This is the seal between a bottle's rim and its screw cap. The rim is hard plastic, faced flat, but two weld lines cross it.

Take the cap's ceiling as datum. The seal lies against it in a round recess of 52.5 mm diameter. A retaining bead starts 2 mm below the ceiling and narrows the opening to 51 mm. In the middle a boss 37 mm across comes down from the ceiling, with a small fillet at its root. The rim's land runs from 42.6 to 46 mm diameter. It turns against the seal as the cap closes, presses with about 200 N, and should come to rest about 1.6 mm from the ceiling. Nothing else stops it.

The seal touches distilled water, buffers, ethanol and dilute bleach, and goes through the autoclave at 121 °C. We use 30,000 a year.

The seal has to bridge weld lines under a pressure of only 200 N / 237 mm² = 0.8 MPa, so it must be soft. Silicone of 40 Shore A is soft enough and withstands 121 °C.

A flat ring needs no mould: one stroke of a steel-rule die cuts bore and outline from 2 mm sheet. That thickness fills the recess up to the bead, and the rim squeezes it by 0.4 mm, or 20%.

The outside is 52 mm. It drops into the recess with 0.25 mm to spare at the wall, and the bead overlaps it by 0.5 mm a side. The bore is 39 mm, which clears the boss. The ring reaches 1.8 mm inside the land and 3 mm outside it, so the land stays covered if the ring shifts, and the rubber has room to bulge.

CAD program (build123d, mm):

```python
"""Gasket."""

from build123d import *

GASKET_D = 52
GASKET_BORE = 39
GASKET_T = 2

with BuildPart() as gasket:
    with BuildSketch():
        Circle(GASKET_D / 2)
        Circle(GASKET_BORE / 2, mode=Mode.SUBTRACT)
    extrude(amount=GASKET_T)

result = gasket.part
```
